- Job: grip three cables side by side under a steel saddle on a moving robot arm, without cutting into their jackets. Two liners fill each saddle, one below the cables and one above.
- Datum: the middle of the saddle, on its flat mounting face.
- Saddle: 46 mm wide and 24 mm high inside, 18 mm long along the cables. Its legs are 1.9 mm thick, and its upper inside corners have a 2 mm radius.
- Cables: 13 mm across, centres 12 mm above the face, at −14, 0 and +14 mm.
- Load: the cables pull and twist as the arm moves; the liner must not creep out along them.
- Environment: oil mist, dust, some weld spatter.
- Quantity: 10,000 a year.

The liner has to hold by squeeze, so it is made slightly too big for its room. Each half is 12.3 mm high, and two of them are pressed into 24 mm. The grooves are 12.4 mm across for 13 mm cables.

Both halves are the same piece, turned over, so one mould serves. NBR of 70 Shore A stands oil and still gives round the jackets.

To stop it creeping, each end has a notch 18.4 mm wide for the saddle's leg. Lips 3 mm long lie on both sides of that leg. The back edge in each notch is bevelled by 2 mm, which clears the bends in the saddle's upper corners.

The grooves leave 1.6 mm of rubber between neighbouring cables and about 6 mm behind them. The parting lies 2 mm above the flat back, and the sides draft both ways from it.

The part in CadQuery (millimetres):

```python
"""Saddle liner."""

import cadquery as cq

DRAFT = 1.2
THIN_SHEET = 1.9

TRUNK_D = 13
TRUNK_SIDES = (-1, 0, 1)
TRUNK_STEP = 14
SADDLE_SPAN = 46
SADDLE_HEIGHT = 24
SADDLE_WIDTH = 18
SADDLE_BEND = 2
SADDLE_GRIP, SADDLE_PROUD, SADDLE_LIP = 0.6, 0.3, 3  # a saddle's two rubber halves: their grooves are that much under the trunks' size, and each is that much too high


def make_saddle_liner():
    """Half of the rubber that a saddle squeezes onto the three trunks, 70 Shore A; its lips lie on both sides of the saddle's legs."""
    half, waist, split = SADDLE_SPAN / 2, SADDLE_WIDTH / 2 + 0.2, SADDLE_HEIGHT / 2 + SADDLE_PROUD
    lip = [(half, waist), (half + THIN_SHEET, waist), (half + THIN_SHEET, waist + SADDLE_LIP)]
    outline = [(s * x, t * y) for s, t in ((1, 1), (-1, 1), (-1, -1), (1, -1)) for x, y in lip[::s * t]]

    parting = cq.Workplane("XY", origin=(0, 0, SADDLE_BEND))
    lower = parting.workplane(invert=True).polyline(outline).close().extrude(SADDLE_BEND, taper=DRAFT)
    liner = parting.polyline(outline).close().extrude(split - SADDLE_BEND, taper=DRAFT).union(lower)

    for side in (1, -1):  # room for the saddle's bends
        bend = (
            cq.Workplane("XZ")
            .polyline([(side * (half - SADDLE_BEND), 0), (side * half, 0), (side * half, SADDLE_BEND)])
            .close()
            .extrude(waist, both=True)
        )
        liner = liner.cut(bend)

    trunks = (
        cq.Workplane("XZ")
        .pushPoints([(side * TRUNK_STEP, split) for side in TRUNK_SIDES])
        .circle((TRUNK_D - SADDLE_GRIP) / 2)
        .extrude(SADDLE_WIDTH, both=True)
    )
    return liner.cut(trunks)


result = make_saddle_liner()
```
